Design the roof of a toy quadcopter's fuselage, with four arms that hold down its rotor guards. Sizes in mm from the ground at mid-fuselage, y aft.

- Lower shell: rim at z 44.5, 28.6 wide, 34.4 between y ±25, ending at y 58. Two 1.7 mm tapping screws rise from their heads' seat at z 43.5 to z 48.5, at (0, -39) and (0, 43).
- Camera pod, 23 wide, y -57 to -44, and tail-skid lugs in the side walls at y 50: both end at z 44.5 and must be kept from lifting.
- Guard hubs at (±61, ±56), top z 52, each taking a 2 x 5 screw from above. With the hub away, a 2.5 driver passes there. Guards dome from z 44.3 at radius 43 to z 50 at radius 23.
- Power switch at (0, -5), top z 50.8: a finger presses it, 3.5 N over 0.25.

Each rotor lifts 0.42 N. Wall knocks at 1.5 m/s. 100,000 a year.

Roof and arms have to tie five neighbours together, so I mould them as one polypropylene shell, 0.75 mm thick and open below. Everything inside hangs from the roof and draws straight down.

The arms are hollow, with flared roots where bending is greatest, and arched undersides that clear the guards. Each tip has a solid boss resting on the hub at z 52. Its screw head sinks 1.6 mm and leaves 0.8 mm of plastic under it. The 2.6 mm hole also passes the driver.

Two 3.4 mm bosses take the shell screws. Ribs down to the seam sit over the skid's lugs and the pod's rim and keep both from lifting.

The power button is a tongue cut free by a keyhole slot, which saves a loose cap. A cross-shaped post under it stops 0.15 mm above the switch. Over its 9.5 mm length, 0.4 mm of travel strains the root by 1.5 x 0.75 x 0.4 / 9.5² = 0.5%, which polypropylene stands for many presses.

The model, in build123d:

```python
"""Upper shell."""

import functools
import math
from build123d import *

WIDTH, LENGTH = 215, 205
RING_FLAT = 46.5  # from a rotor's axis to the flats of its guard
ROTOR_X, ROTOR_Y = WIDTH / 2 - RING_FLAT, LENGTH / 2 - RING_FLAT
FINE_DRAFT = 0.6  # ribs, bosses and bores
LEAD_IN = 0.3
CORNERS = {"front left": (1, -1), "front right": (-1, -1), "rear right": (-1, 1), "rear left": (1, 1)}
LARGE_PILOT = 1.35
LARGE_BOSS = 3.4
TIP_HEAD = 3.8
TIP_CLEAR = 2.6
HULL_WALL = 0.75
RIB = 0.75
SEAM = 44.5
HULL_HALF, HULL_LEAN = 17.2, 4
HULL_ROWS = [  # y, height of the back, half width of its flat, height of the shoulder, radii at the flat and at the shoulder
    (-65, 47.3, 7.5, 42.3, 1.5, 1.5), (-46, 54.8, 7.5, 49.8, 1.5, 1.5), (-35, 56.2, 10.5, 50.5, 4, 2.5), (-24, 57, 10.5, 52, 8, 5),
    (24, 60, 10.5, 54, 8, 5), (37, 59.2, 10.5, 54, 8, 5), (59, 55.8, 12, 54, 6, 1.5)]
NOSE_Y, NOSE_HALF, NOSE_LEAN = -63.5, 8.2, 20
CHEEK_Y, CHEEK_LEAN = -51, 12
TAIL_Y, TAIL_LEAN = 58, 4
SCOOP_X, SCOOP_FRONT, SCOOP_REAR, SCOOP_LOW = 7, 49, 55.4, 54.2  # a scoop in each corner of the tail
ARM_SWEEP = {-1: 30, 1: 18}  # front, rear
ARM_LENGTH = {-1: 62, 1: 57}
ARM_TIP_Z, ARM_ROOT_Z = 54, {-1: 56, 1: 58}
ARM_TIP_HALF, ARM_ROOT_HALF = 3.2, {-1: 6, 1: 5.2}
ARM_LEAN, ARM_EDGE = 25, 1.3
BLEND_L, BLEND_FOOT, BLEND_TOP = 18, {-1: 6, 1: 9}, 2.5  # each arm's root flares into the waist
ARM_SEAT = 52  # the arm's tip lies on the guard's hub
ARM_ARCH = [(6.2, ARM_SEAT), (8, 50.4), (29.5, 50), (39, 48.4), (44, SEAM)]  # underside: radius from the rotor, height
TIP_R, TIP_TOP, TIP_BOSS, TIP_SINK = 4.9, 54.4, 5.7, 1.6
BUTTON_Y, BUTTON_R, BUTTON_NECK, BUTTON_ROOT, BUTTON_SLOT = -5, 2.8, 1.65, 4.5, 1.2  # the slot is as wide as its blade of steel needs
BUTTON_POST, BUTTON_GAP = 2.8, 0.15
TUB_HALF, TUB_FRONT = 14.3, -46
FLARE_END = 31
SHELL_SCREWS = [(0, -39), (0, 43)]
POD_KEEPER = 4.5
BOARD_T = 0.8
BOARD_Z = 43
SWITCH_H = 7


def tan(degrees):
    return math.tan(math.radians(degrees))


def polar(radius, degrees):
    return radius * math.cos(math.radians(degrees)), radius * math.sin(math.radians(degrees))


def level(z):
    return Plane.XY.offset(z)


def across(y):
    """The plane square to the fuselage at y; sketches on it read x, z."""
    return Plane.XZ.offset(-y)


def post(at, d, tip, root, draft=FINE_DRAFT):
    """A round boss or core pin, d across at the height tip, that grows by its draft toward the height root."""
    radii = d / 2, d / 2 + abs(root - tip) * tan(draft)
    place = Plane((*at, min(tip, root)))
    if not draft:
        return Solid.make_cylinder(d / 2, abs(root - tip), place)
    return Solid.make_cone(*(radii if tip < root else radii[::-1]), abs(root - tip), place)


def rib(at, size, tip, root, draft=FINE_DRAFT, turn=0):
    """A rectangular rib or pocket of that size at the height tip, that grows by its draft toward the height root."""
    with BuildPart() as block:
        for z in (tip, root):
            grown = 2 * abs(z - tip) * tan(draft)
            with BuildSketch(Plane((*at, z))):
                Rectangle(size[0] + grown, size[1] + grown, rotation=turn)
        loft(ruled=True)
    return block.part


def pilot(at, d, mouth, floor, draft=0.0):
    """A cored hole with a lead-in at its mouth."""
    way = math.copysign(1, floor - mouth)
    with BuildPart() as hole:
        with BuildSketch(Plane.XZ):
            Polygon((0, mouth), (d / 2 + LEAD_IN / 2, mouth), (d / 2, mouth + way * LEAD_IN), (d / 2 - abs(floor - mouth) * tan(draft), floor), (0, floor), align=None)
        revolve(axis=Axis.Z)
    return hole.part.moved(Location((*at, 0)))


def both_sides(half):
    """The corners of an outline from those of its +x half."""
    return [*half, *[(-x, y) for x, y in reversed(half)]]


ROTORS = [(sx * ROTOR_X, sy * ROTOR_Y) for sx, sy in CORNERS.values()]
BOARD_TOP = BOARD_Z + BOARD_T


def back_height(y):
    for (y0, z0, *_), (y1, z1, *_) in zip(HULL_ROWS, HULL_ROWS[1:]):
        if y0 <= y <= y1:
            return z0 + (z1 - z0) * (y - y0) / (y1 - y0)


def leaning(x, y, heading, lean, inset):
    """A wall through x, y on the seam that faces heading and leans inward."""
    out = Vector(*polar(1, heading), tan(lean)).normalized()
    return Plane(Vector(x, y, SEAM) - out * inset, z_dir=out)


def scoops(inset):
    """The tail's two scoops, which leave a lip across its end; inset, they run on through the tail."""
    slope = (back_height(SCOOP_FRONT) - SCOOP_LOW) / (SCOOP_REAR - SCOOP_FRONT)
    low, rise = SCOOP_LOW - inset * math.hypot(1, slope), 4
    rear = SCOOP_REAR + 4 * inset
    with BuildPart() as scoop:
        with BuildSketch(Plane.YZ.offset(SCOOP_X - inset)):
            Polygon((SCOOP_REAR - rise / slope, low + rise), (rear, low - (rear - SCOOP_REAR) * slope), (rear + rise * tan(12), low + rise), align=None)
        extrude(amount=HULL_HALF)
    return [scoop.part, scoop.part.mirror(Plane.YZ)]


@functools.cache
def hull(inset=0.0):
    """The fuselage above the seam, inset from its skin."""
    keel = SEAM - 8
    side = lambda z: HULL_HALF - (z - SEAM) * tan(HULL_LEAN)
    cheek = math.degrees(math.atan2(HULL_HALF - NOSE_HALF, CHEEK_Y - NOSE_Y))
    with BuildPart() as body:
        for y, top, flat, shoulder, top_r, shoulder_r in HULL_ROWS:
            with BuildSketch(across(y)) as row:
                Polygon(*both_sides([(side(keel), keel), (side(shoulder), shoulder), (flat, top)]), align=None)
                fillet(row.vertices().group_by(Axis.Y)[1], shoulder_r)
                fillet(row.vertices().group_by(Axis.Y)[-1], top_r)
                if inset:
                    offset(amount=-inset, kind=Kind.INTERSECTION)
        loft(ruled=True)
        for wall in (leaning(0, NOSE_Y, -90, NOSE_LEAN, inset), leaning(0, TAIL_Y, 90, TAIL_LEAN, inset),
                     leaning(NOSE_HALF, NOSE_Y, -cheek, CHEEK_LEAN, inset), leaning(-NOSE_HALF, NOSE_Y, 180 + cheek, CHEEK_LEAN, inset)):
            split(bisect_by=wall, keep=Keep.BOTTOM)
        split(bisect_by=level(SEAM - bool(inset)), keep=Keep.TOP)
        add(scoops(inset), mode=Mode.SUBTRACT)
    return body.part


def arch():
    """The room under an arm, about the rotor's axis."""
    with BuildPart() as room:
        with BuildSketch(Plane.XZ):
            with BuildLine():
                Polyline((ARM_ARCH[-1][0], SEAM), (ARM_ARCH[-1][0], SEAM - 3), (0, SEAM - 3), (0, ARM_SEAT), *ARM_ARCH[:3])
                ThreePointArc(*ARM_ARCH[2:])
            make_face()
        revolve(axis=Axis.Z)
    return room.part


def arm_section(end, waist, x, inset):
    """An arm's section at x; waist is the side on which its root flares."""
    share, flare = x / ARM_LENGTH[end], max(0, 1 - (ARM_LENGTH[end] - x) / BLEND_L) ** 2
    low, top = SEAM - bool(inset), ARM_TIP_Z + share * (ARM_ROOT_Z[end] - ARM_TIP_Z) - inset
    half = ARM_TIP_HALF + share * (ARM_ROOT_HALF[end] - ARM_TIP_HALF) - inset * tan(45 - ARM_LEAN / 2)
    foot = half + (top - low) * tan(ARM_LEAN)
    at_foot, at_top = flare * (BLEND_FOOT[end] - inset / 4), flare * (BLEND_TOP - inset / 4)
    with BuildSketch(Plane.YZ.offset(x)) as row:
        Polygon(*[(waist * y, z) for y, z in ((foot + at_foot, low), (half + at_top, top), (-half, top), (-foot, low))][::waist], align=None)
        fillet(row.vertices().group_by(Axis.Y)[-1], ARM_EDGE - inset)
    return row.sketch


def arm(end, waist, inset=0.0):
    """A front (-1) or rear (1) arm along +x from its rotor's axis, inset from its skin."""
    root = ARM_LENGTH[end]
    with BuildPart() as body:
        loft([arm_section(end, waist, x, inset) for x in (0, root - BLEND_L)], ruled=True)
        loft([arm_section(end, waist, x, inset) for x in (root - BLEND_L, root - BLEND_L / 2, root)])
        with BuildSketch(Plane.XZ) as tip:
            rim = TIP_R - inset
            Polygon((0, ARM_SEAT - 1), (rim + tan(10), ARM_SEAT - 1), (rim - (TIP_TOP - inset - ARM_SEAT) * tan(10), TIP_TOP - inset), (0, TIP_TOP - inset), align=None)
            fillet(tip.vertices().group_by(Axis.Y)[-1].sort_by(Axis.X)[-1], ARM_EDGE - inset)
        revolve(axis=Axis.Z)
        if not inset:
            add(arch(), mode=Mode.SUBTRACT)
    return body.part


def arms(inset=0.0):
    headings = {(sx, sy): 180 + sy * ARM_SWEEP[sy] if sx > 0 else -sy * ARM_SWEEP[sy] for sx, sy in CORNERS.values()}
    return [arm(sy, sx * sy, inset).moved(Location((sx * ROTOR_X, sy * ROTOR_Y, 0), heading)) for (sx, sy), heading in headings.items()]


def button_slot():
    """The keyhole-shaped cut that frees the power button's tongue."""
    with BuildPart() as cut:
        with BuildSketch(level(back_height(BUTTON_Y) - 2)):
            for grown, mode in ((BUTTON_SLOT, Mode.ADD), (0, Mode.SUBTRACT)):
                with Locations((0, BUTTON_Y)):
                    Circle(BUTTON_R + grown, mode=mode)
                    Rectangle(2 * (BUTTON_NECK + grown), BUTTON_ROOT - BUTTON_Y, align=(Align.CENTER, Align.MIN), mode=mode)
        extrude(amount=4)
    return cut.part


@functools.cache
def make_upper_shell():
    roof = max(row[1] for row in HULL_ROWS) + 1
    with BuildPart() as inside:  # all that hangs from the roof
        for side in (1, -1):
            for y0, y1 in ((TUB_FRONT, -FLARE_END), (FLARE_END, TAIL_Y)):  # bulkheads over the lower shell's walls; the rear ones hold the skid down
                add(rib((side * (TUB_HALF - RIB / 2), (y0 + y1) / 2), (RIB, y1 - y0), SEAM, roof))
            add(rib((side * (TUB_HALF - POD_KEEPER / 2 - 0.1), TUB_FRONT + RIB), (POD_KEEPER, RIB), SEAM, roof))  # holds the camera pod down
        for at in SHELL_SCREWS:
            add(post(at, LARGE_BOSS, SEAM, roof))
        for turn in (0, 90):
            add(rib((0, BUTTON_Y), (BUTTON_POST, RIB), BOARD_TOP + SWITCH_H + BUTTON_GAP, roof, turn=turn))
        for at in ROTORS:
            add(post(at, TIP_BOSS, ARM_SEAT, roof))
    with BuildPart() as room:
        add([hull(HULL_WALL), *arms(HULL_WALL)])
        add(inside.part, mode=Mode.SUBTRACT)
    with BuildPart() as shell:
        add([hull(), *arms()])
        add(room.part, mode=Mode.SUBTRACT)
        add(button_slot(), mode=Mode.SUBTRACT)
        for x, y in SHELL_SCREWS:
            add(pilot((x, y), LARGE_PILOT, SEAM, back_height(y) - 1.2, FINE_DRAFT), mode=Mode.SUBTRACT)
        with Locations(*[(*at, TIP_TOP) for at in ROTORS]):
            CounterBoreHole(TIP_CLEAR / 2, TIP_HEAD / 2 + 0.2, TIP_SINK, TIP_TOP - ARM_SEAT)
    return shell.part


result = make_upper_shell()
```
